- A small basin hangs inside a disinfectant tank, under the lid. Four of these parts carry it.
- Datum: the upper side of the basin's floor.
- Lid: PVC, from 111.5 to 121.5 mm above the datum; it may be drilled through.
- Basin: PVC, floor 2.5 mm thick, with 4.5 mm holes for screws from below. It must come off for cleaning.
- Room: the basin's wall is 9.5 mm from the part's axis; the rounding at the wall's foot starts about 6.5 mm from it.
- Load: basin, liquid and fog unit weigh 15 N together, about 4 N on each part, plus shaking as the robot drives.
- All four must hold the basin level, because its overflow sets the liquid's depth.
- Always in chlorine or peroxide solution and fog.
- 1,200 a year.

Four newtons ask nothing of strength. The solution and the need for equal lengths decide. PVC rod resists the agents and can be solvent-cemented to the lid, so no metal bracket stands in the fog.

The rod is 12 mm in diameter. That keeps its foot about 0.5 mm clear of the rounding in the basin and leaves 4 mm of wall round an M4 thread. It is sawn to 121.5 mm, so it passes through the lid and ends flush with the top. The joint is then 10 mm long, and flush ends show that all four rods sit at the same height.

The foot is cut square and stands on the basin's floor. It has a blind M4 thread, 14 mm deep. A 12 mm screw through the 2.5 mm floor engages 9.5 mm, enough for a plastic thread at this load. Once the pump below is pulled off its pipe, undoing four screws lets the basin come down for cleaning while the cemented rods stay in the lid.

The model, in CadQuery:

```python
"""Basin hanger."""

import cadquery as cq

SHELF_Z = 415
TANK = (224, 290, 290)
DRIP_T = 2
LID_T = 10
LID_SPACER = (8, 5)
BASIN_Z = 598
BASIN_T = 2.5
HANGER_D = 12
TANK_Z = SHELF_Z + DRIP_T
TANK_TOP = TANK_Z + TANK[2]
LID_Z = TANK_TOP + LID_SPACER[1]
LID_TOP = LID_Z + LID_T
TAP_DEPTH = 14  # blind threads

BASIN_FLOOR = BASIN_Z + BASIN_T

hanger = (
    cq.Workplane("XY")
    .circle(HANGER_D / 2)
    .extrude(LID_TOP - BASIN_FLOOR)
    .faces("<Z")
    .workplane()
    .hole(2 * 2, TAP_DEPTH)
)

result = hanger
```
